Between the two inverters of a drive module lie their plugs, from x 119 to 175 on each side of the middle, and a fused circuit board. They need a cover that a technician can lift off with one key.

It rests on the top flanges of the two side panels. These are at z 419 above the floor and cover y 100 to 141 on both sides of the centreline, with M8 nuts at x −137, 0 and 137, y ±113. The end lids begin at x ±255.

A marker lamp of 204 × 48 mm and 170 g stands in the centre. It has M5 threads in its base at x ±70 and a 13.6 mm bush for its lead at x 0. The cover carries nothing else. Dry room, in plain view; we make 120 a year.

A flat sheet is enough here, because the panels' flanges support both long sides and the lamp weighs only 170 g. I use 3 mm S235, laser-cut and powder-coated, with no bends.

The lid reaches x ±188 in the middle, so it covers all the plugs, and once it is off they are open from above. It is 270 mm wide and rests on both flanges. Towards its ends it narrows from ±135 to ±90 mm, with 20 mm corner radii.

Six 9 mm holes take M8 screws into the panels' nuts, so one key does the whole job. The lamp is screwed on from below through two 5.5 mm holes, which leaves no screw head on the lamp itself. Its bush passes a 14 mm hole in the centre.

CAD program (build123d, mm):

```python
"""Middle lid."""

import math
from build123d import *

THIN = 3
CLEAR = {4: 4.5, 5: 5.5, 6: 6.6, 8: 9, 10: 11, 12: 13.5, 14: 15.5, 16: 17.5, 20: 22}
PANEL_TOP = 419
FLANGE_SCREW_Y = 113
MIDDLE_LID_SCREWS = (-137, 0, 137)
LID_Y = 135
LID_WAIST = 90
LAMP_SCREW_X, LAMP_HOLE = 70, 14


def sin(angle):
    return math.sin(math.radians(angle))


def tan(angle):
    return math.tan(math.radians(angle))


def both(half):
    """An outline that is symmetric about the y axis, from its right half, drawn upward."""
    return [*half, *((-p[0], *p[1:]) for p in reversed(half) if p[0])]


def outline(points, mode=Mode.ADD):
    """Adds a polygon to the sketch; a point (x, y, r) is a corner rounded by r."""
    corners = [Vector(p[0], p[1]) for p in points]
    runs = []
    for k, (point, corner) in enumerate(zip(points, corners)):
        if len(point) == 2:
            runs.append([corner])
            continue
        back, on = ((corners[(k + step) % len(corners)] - corner).normalized() for step in (-1, 1))
        half = back.get_angle(on) / 2
        reach, bulge = point[2] / tan(half), point[2] / sin(half) - point[2]
        runs.append([corner + back * reach, corner + (back + on).normalized() * bulge, corner + on * reach])
    edges = [Edge.make_three_point_arc(*run) for run in runs if len(run) == 3]
    edges += [Edge.make_line(a[-1], b[0]) for a, b in zip(runs, runs[1:] + runs[:1]) if (a[-1] - b[0]).length > 1e-6]
    face = Face(Wire(edges))
    add(face if face.normal_at().Z > 0 else -face, mode=mode)


def circles(points, d):
    with Locations(*points):
        Circle(d / 2, mode=Mode.SUBTRACT)


with BuildPart() as lid:
    with BuildSketch(Plane.XY.offset(PANEL_TOP)):
        outline(both([(150, -LID_Y, 6), (188, -LID_WAIST, 20), (188, LID_WAIST, 20), (150, LID_Y, 6)]))
        circles([(x, side * FLANGE_SCREW_Y) for x in MIDDLE_LID_SCREWS for side in (-1, 1)], CLEAR[8])
        circles([(-LAMP_SCREW_X, 0), (LAMP_SCREW_X, 0)], CLEAR[5])
        circles([(0, 0)], LAMP_HOLE)
    extrude(amount=THIN)

result = lid.part
```
